A small locking lever in a hand dispenser must stay where the user leaves it, shut or open. We need the spring that does this, 20,000 a year.

It lies in a pocket 21.5 mm long and 7 mm wide. Two ledges, 1 mm long, support its ends; take their face as datum. Between them the pocket is 1 mm deeper.

The lever's pivot is 7.6 mm in front of the datum, over the middle of the pocket, with 0.1 mm of play away from the spring. The lever's heel is an arc of 7.2 mm outer radius with ends rounded to 1.2 mm. It turns through 58°, and at either end of that turn its nearer end has passed the middle by 11.5°.

Over the first 4.9 mm at one end of the pocket, a piston head slides past 0.6 mm in front of the datum.

The finger has at most 15 N, about 32 mm from the pivot. The handle is wiped with water or isopropanol.

Two resting positions call for a hump that the heel must climb from either side. A flat leaf with a hump in its middle does this in one piece and needs no fixing, because pocket and heel keep it in place.

The passing piston head leaves 0.6 mm, so the strip is 0.5 mm thick and stays flat toward its ends. The leaf is 21.2 × 6.8 mm and rests on both ledges.

The hump is 0.68 mm high. With the pivot's play taken up, the heel pushes it back by about as much, within the 1 mm of room. Over the 19.5 mm between ledges the stress is 6 × 190,000 × 0.5 × 0.68 / 19.5² = 1,020 MPa. Full-hard 301 stainless may yield from 965 MPa, so the hump could set. That calls for 301 rolled harder, to a tensile strength of at least 1,500 MPa, which also stands the wiping.

The leaf is blanked along the rolling direction, so the bends run across the grain. Their inside radius is 2 mm, four thicknesses, because hard strip cracks in tight bends.

CAD program (FreeCAD, mm):

```python
"""Lever spring. Its ends lie on XY, and its hump points to -Z, toward the lever.

The brief's datum, the face of the ledges, is at Z = 0.5.
"""

import math

import FreeCAD as App
import Part
from FreeCAD import Vector

CLICK_L = 21.2
CLICK_W = 6.8
CLICK_T = 0.5
CLICK_R = 2
HUMP_ANGLE, HUMP_FLANK = 25, 0.6

# From the centre of the left bend to the centre of the hump's bend
BEND_STEP = App.Rotation(Vector(0, 1, 0), HUMP_ANGLE).multVec(Vector(HUMP_FLANK, 0, 2 * CLICK_R + CLICK_T))
CLICK_FLAT = CLICK_L / 2 - BEND_STEP.x


def polar(centre, radius, angle):
    """Point at a radius from a centre, with the angle from +Z towards +X."""
    a = math.radians(angle)
    return centre + Vector(radius * math.sin(a), 0, radius * math.cos(a))


def leaf_side(end_radius, hump_radius):
    """Edges of one side of the leaf, from -X to +X."""
    y = -CLICK_W / 2
    left = Vector(-CLICK_L / 2 + CLICK_FLAT, y, -CLICK_R)
    right = Vector(-left.x, y, left.z)
    hump = left + BEND_STEP
    z = left.z + end_radius

    a = [polar(left, end_radius, t) for t in (0, HUMP_ANGLE / 2, HUMP_ANGLE)]
    b = [polar(hump, hump_radius, 180 + t) for t in (HUMP_ANGLE, 0, -HUMP_ANGLE)]
    c = [polar(right, end_radius, t) for t in (-HUMP_ANGLE, -HUMP_ANGLE / 2, 0)]
    return [
        Part.LineSegment(Vector(-CLICK_L / 2, y, z), a[0]).toShape(),
        Part.Arc(*a).toShape(),
        Part.LineSegment(a[2], b[0]).toShape(),
        Part.Arc(*b).toShape(),
        Part.LineSegment(b[2], c[0]).toShape(),
        Part.Arc(*c).toShape(),
        Part.LineSegment(c[2], Vector(CLICK_L / 2, y, z)).toShape(),
    ]


top = leaf_side(CLICK_R + CLICK_T, CLICK_R)
bottom = leaf_side(CLICK_R, CLICK_R + CLICK_T)
ends = [
    Part.LineSegment(Vector(x, -CLICK_W / 2, 0), Vector(x, -CLICK_W / 2, CLICK_T)).toShape()
    for x in (-CLICK_L / 2, CLICK_L / 2)
]
profile = Part.Wire(top + [ends[1]] + bottom[::-1] + [ends[0]])
leaf = Part.Face(profile).extrude(Vector(0, CLICK_W, 0))

result = leaf
Part.show(result)
```
